- Closes the openings in one side of a pivot unit's housing against weld spatter and dust.
- Datum: x from the pivot along the cylinder, y from the rod's centre line.
- Openings: a 25 mm round window at (0, 0); slots and channels within y = ±14 from x = -92 to 176; a bay down to y = -24 from x = 143 to 176; an unused M4 hole at (182, 0).
- Housing: runs from x = -122 to 205. M4 threads at (153, -34), (198, 34) and (-112, 0). At (46, 40) and (46, -40) it has 4.5 mm clearance holes; the M4 threads for these two longer screws are in the roller rails inside, 6.5 mm below the floor that the guard lies on.
- On the housing's other side the same places are mirrored across y = 0, and the guard must fit there too.
- The swinging arm passes 5 mm above the floor that the guard lies on; nothing may touch it.
- No load but knocks.
- 300 a year.

With an arm sweeping 5 mm above its seat, the guard has to be flat, and so do its screw heads. I laser-cut it from 3 mm DC01 sheet and blacken it. The countersinks for M4 heads are 9 mm wide and 2.25 mm deep, which 2 mm sheet could not hold.

The outline is symmetrical about the rod line. Turned over about that line, the guard carries its screw holes to the mirrored places, and the countersinks are cut on the face that looks outward on either side.

From the nose to the ears a strip 32 mm wide covers the window and slots. Behind the ears it widens to 60 mm, which covers the bay, and from x = 146 to 82 mm, which reaches the two rear screws. Two rounded ears run out to the screws at y = ±40. Five screws keep the 327 mm sheet down along its length.

The model, in CadQuery:

```python
"""Blank guard."""

import cadquery as cq

ROD_Y = 80  # the rod line above the pivot
NOSE_X, BASE_X = -122, 205
GUARD_T = 3
GUARD_FOOT, GUARD_WAIST, GUARD_STRIP = 41, 30, 16  # half widths
GUARD_STEP_X, EAR_X, EAR_Y, EAR_R = 146, 46, 40, 6.5
STEP_R = 5
GUARD_SCREWS = [(153, ROD_Y - 34), (198, ROD_Y + 34), (-112, ROD_Y)]
EAR_SCREWS = [(EAR_X, ROD_Y + EAR_Y), (EAR_X, ROD_Y - EAR_Y)]
SCREW_D, SINK_D = 4.5, 9

side = [
    (BASE_X, GUARD_FOOT),
    (GUARD_STEP_X, GUARD_FOOT),
    (GUARD_STEP_X, GUARD_WAIST),
    (EAR_X + EAR_R, GUARD_WAIST),
    (EAR_X + EAR_R, EAR_Y + EAR_R),
    (EAR_X - EAR_R, EAR_Y + EAR_R),
    (EAR_X - EAR_R, GUARD_STRIP),
    (NOSE_X, GUARD_STRIP),
]
outline = [(x, ROD_Y + y) for x, y in side] + [(x, ROD_Y - y) for x, y in reversed(side)]

guard = cq.Workplane("XY").polyline(outline).close().extrude(GUARD_T)

# outer corners of the foot, then of the ears
guard = (
    guard.edges("|Z")
    .filter(
        lambda e: abs(e.Center().x - GUARD_STEP_X) < 0.1
        and abs(abs(e.Center().y - ROD_Y) - GUARD_FOOT) < 0.1
    )
    .fillet(STEP_R)
)
guard = guard.edges("|Z and (>Y or <Y)").fillet(EAR_R - 0.5)

guard = (
    guard.faces(">Z")
    .workplane(origin=(0, 0, 0))
    .pushPoints(GUARD_SCREWS + EAR_SCREWS)
    .cskHole(SCREW_D, SINK_D, 90)
)

result = guard
```
